Two upright side plates, 2000 a year, join the front plate, cross member and insulating base of an indoor drawout breaker's carriage. From the front plate's face and lower edge (back, up, in mm), each takes M10 roller studs at (40, 61) and (330, 61), a 20 mm racking shaft at (180, 32), a hoist hook needing a 25 mm hole at (205, 389), cable ties at (60, 104) and (210, 104), and the 20 mm thick base, slid in from behind to 340, with 30 mm high tenons at heights 109 and 329 and an M8 bolt at 209. A 10 mm pin enters sideways at (32, 174), riveting tools need a 30 mm opening at (90, 139), a crank turns 4.3 mm outside the front plate's 394 mm high flange, and a fault pushes on each shaft bearing with about 0.9 kN, half of an estimated 1.8 kN.

The rollers, the racking shaft and the hoist's hook all bear on this plate, so its holes must agree with one another. Laser cutting makes them all in one set-up from 4 mm S235, which welds to the front plate and cross member; zinc plating follows on the finished carriage. Four millimetres also leaves the crank 0.3 mm of clearance. That is about 0.7 mm too little for a cable tie, whose strap, about 1 mm thick, crosses the outer face between its two holes: the crank's end sweeps out to 91 mm from the shaft and would strike a tie at (210, 104), 78 mm from it. This pair of holes therefore stands 30 mm above the brief's place, at (210, 134). The edge of its lower hole is 96 mm from the shaft, so the strap clears the crank's end by 5 mm. The harness's designer is asked to move the tie up with the holes and to add about 30 mm of wire for the longer way.

The shaft bears directly in a 20.2 mm hole: 900/(20 × 4) = 11 MPa. The roller studs screw into tapped holes.

Two notches open to the rear let the base slide in. Its tenons then carry the vertical load on the notch edges, and the single M8 bolt only keeps them in.

The top edge rises to a crest round the hoist hole and leaves 17.5 mm of steel over it. Carried on level from the front corner, the edge would cut through the hole. The 14 mm and 30 mm holes are for assembly only: the pin passes through one, the riveting tools through the other.

The model, in build123d:

```python
"""Carriage side. The large hole at the top takes the hoist's hook.
y runs back and z up; the front plate's face is at y = 110, its lower edge at z = 26."""

from math import cos, radians, sin
from build123d import *

CLEAR_6 = 7
CLEAR_8 = 9
RAIL_H = 50
RAIL_Z = 47
BRIDGE = 14
CARRIAGE_TIES = [(170, 130), (320, 160)]  # the second lies beyond the racking crank's end, which sweeps out to 91 from the shaft
PLATE_Y = 110
SIDE_T = 4
CARRIAGE_Z0 = 26
CARRIAGE_Z1 = 420
ROLLER_Y, ROLLER_D = (150, 440), 30
ROLLER_Z = RAIL_Z + RAIL_H / 2 + ROLLER_D / 2
RACK_SHAFT, RACK_SHAFT_D = (290, 58), 20
BASE_Y = 450
BASE_T = 20
BASE_Z1 = 400
BASE_SCREW_Z, TENON_Z, TENON_H = 235, (135, 355), 30  # the bolts hold both tenons in the sides' notches
CAM_SHAFT = (200, 165)
LATCH_PIVOT = (142, 200)


def polar(centre, radius, angle):
    return centre[0] + radius * cos(radians(angle)), centre[1] + radius * sin(radians(angle))


CUT = Mode.SUBTRACT


def side(x=0):
    """Sketch in (y, z); extrudes to the right."""
    return Plane.YZ.offset(x)


def contour(points, mode=Mode.ADD):
    """A closed outline; a third number rounds that corner."""
    corners = [p[:2] for p in points]
    area = sum(a[0] * b[1] - a[1] * b[0] for a, b in zip(corners, corners[1:] + corners[:1]))
    face = Face(Wire.make_polygon(corners if area > 0 else corners[::-1]))
    for u, v, radius in (p for p in points if len(p) == 3):
        face = face.fillet_2d(radius, [face.vertices().sort_by_distance((u, v, 0))[0]])
    add(face, mode=mode)


def discs(d, points, mode=Mode.ADD):
    with Locations(*points):
        Circle(d / 2, mode=mode)


def holes(d, points):
    discs(d, points, CUT)


def panes(w, h, points, radius=0, mode=Mode.ADD):
    with Locations(*points):
        RectangleRounded(w, h, radius, mode=mode) if radius else Rectangle(w, h, mode=mode)


def drill(plane, d, points, depth):
    """Holes from this plane, along its normal or (negative depth) against it."""
    with BuildSketch(plane) as pattern:
        discs(d, points)
    extrude(pattern.sketch, amount=depth, mode=CUT)


def bridges(plane, points, across, depth):
    """Pairs of holes for cable ties or the loops of springs, side by side along the sketch's first (0) or second (1) axis."""
    drill(plane, CLEAR_6, [polar(p, s * BRIDGE / 2, 90 * across) for p in points for s in (-1, 1)], depth)


rear = BASE_Y + BASE_T
with BuildPart() as part:
    with BuildSketch(side(-SIDE_T / 2)):
        contour([(PLATE_Y, CARRIAGE_Z0, 3), (rear + 4, CARRIAGE_Z0, 6), (rear + 4, BASE_Z1, 6), (360, CARRIAGE_Z1 + 25, 10), (270, CARRIAGE_Z1 + 25, 10), (PLATE_Y, CARRIAGE_Z1, 3)])
        holes(25, [(315, CARRIAGE_Z1 - 5)])
        holes(RACK_SHAFT_D + 0.2, [RACK_SHAFT])
        holes(10, [(y, ROLLER_Z) for y in ROLLER_Y])
        holes(CLEAR_8, [(BASE_Y + BASE_T / 2, BASE_SCREW_Z)])
        panes(2 * BASE_T, TENON_H + 0.2, [(rear, z + 0.1) for z in TENON_Z], mode=CUT)
        holes(14, [LATCH_PIVOT])  # the latch pin goes in here
        holes(30, [CAM_SHAFT])  # riveting punch and anvil reach the cam shaft's ends through here
    extrude(amount=SIDE_T)
    bridges(side(-SIDE_T / 2), CARRIAGE_TIES, 1, SIDE_T)

result = part.part
```
